A servo motor sits in a well on the turret of a hanging welding robot, and its free end sticks out toward the floor and needs cover from spatter, dust and knocks. Measured outward from the well's flat rim and from the motor's axis, the 120 mm square brake ends 35 mm above the rim, and an 86 mm round encoder goes on to 70 mm. On one side a power plug reaches 78 mm from the axis, up to 27 mm above the rim, and an encoder plug reaches 58 mm, up to 64 mm above it, with its lead bending away. The well is 156 mm square; four M4 threads, 12 mm deep, lie at ±80 mm toward the plugs and ±74 mm across. One per robot, 24 a year.

Two heights of motor suggest two heights of hood. A low lid, 182 × 170 mm and 42 mm high, covers the well and clears the brake by 4 mm. On it a narrower crown, 140 × 110 mm, rises to 92 mm over the encoder. The crown is shifted 10 mm toward the plugs, which leaves room for the encoder lead to bend.

At 24 a year a mould makes no sense, so the hood is sintered from PA12 powder and painted. Walls are 3 mm.

The four screws sit in 22 mm bosses. Their heads are sunk in 8.5 mm wells and bear 25 mm above the rim, so M4 × 35 screws enter the turret by 10 mm. The clamping force goes straight down the bosses and does not bend the thin lid.

The part in CadQuery (millimetres):

```python
"""J1 motor hood. A low lid over the well, and a crown with cut corners over the encoder and its plug.
z points outward from the well, whose rim is at z = 335; the motor's axis is at x = -122, y = 0, and the plugs lie toward +x."""

import math
import cadquery as cq

CLEARANCE = {3: 3.4, 4: 4.5, 5: 5.5, 6: 6.6, 8: 9, 10: 11, 12: 13.5, 16: 17.5, 20: 22}

DRAFT = 1.5
HOOD_WALL = 3
J1_MOTOR = (-122, 0)
TOWER_TOP, J1_HOOD, J1_CROWN = 335, (182, 170, 42), (140, 110, 92)
J1_HOOD_HOLES = [(u, v) for u in (-80, 80) for v in (-74, 74)]


def oblong(inset=0):
    """The lid's outline, set in all round."""
    width, height, _ = J1_HOOD
    return cq.Sketch().rect(width - 2 * inset, height - 2 * inset).vertices().fillet(14 - inset)


def clipped(inset=0):
    """The crown's outline, a rectangle with its corners cut off, set in all round."""
    x, y = J1_CROWN[0] / 2 - inset, J1_CROWN[1] / 2 - inset
    corner = 20 - inset * (2 - math.sqrt(2))
    points = [(corner - x, -y), (x - corner, -y), (x, corner - y), (x, y - corner),
              (x - corner, y), (corner - x, y), (-x, y - corner), (-x, corner - y)]
    return cq.Sketch().polygon([*points, points[0]]).vertices().fillet(12 - inset)


def drafted(outline, x, parting, end, edge, inset=0):
    """An outline drawn up from a parting with draft, its far edge rounded."""
    rise = end - parting
    lean = rise * math.tan(math.radians(DRAFT))
    return (
        cq.Workplane("XY", origin=(x, 0, parting))
        .placeSketch(outline(inset), outline(inset + lean).moved(cq.Location(cq.Vector(0, 0, rise))))
        .loft(ruled=True)
        .faces(">Z")
        .edges()
        .fillet(edge)
    )


def rods(diameter, start, end):
    """Round bars at the screws."""
    return (
        cq.Workplane("XY", origin=(*J1_MOTOR, start))
        .pushPoints(J1_HOOD_HOLES)
        .circle(diameter / 2)
        .extrude(end - start)
    )


lid, top = TOWER_TOP + J1_HOOD[2], TOWER_TOP + J1_CROWN[2]
seat = TOWER_TOP + 25
crown_x = J1_MOTOR[0] + 10

# A shell with a rounded crown and sunken screw seats on bosses.
room = drafted(oblong, J1_MOTOR[0], TOWER_TOP - 1, lid - HOOD_WALL, 6 - HOOD_WALL, inset=HOOD_WALL).cut(
    rods(22, TOWER_TOP - 2, lid)
)
hood = (
    drafted(oblong, J1_MOTOR[0], TOWER_TOP, lid, 6)
    .cut(room)
    .cut(rods(CLEARANCE[4], TOWER_TOP, seat))
    .cut(rods(8.5, seat, lid + 1))
)

result = hood.union(drafted(clipped, crown_x, lid - 1, top, 6)).cut(
    drafted(clipped, crown_x, lid - 2 * HOOD_WALL, top - HOOD_WALL, 3, inset=HOOD_WALL)
)
```
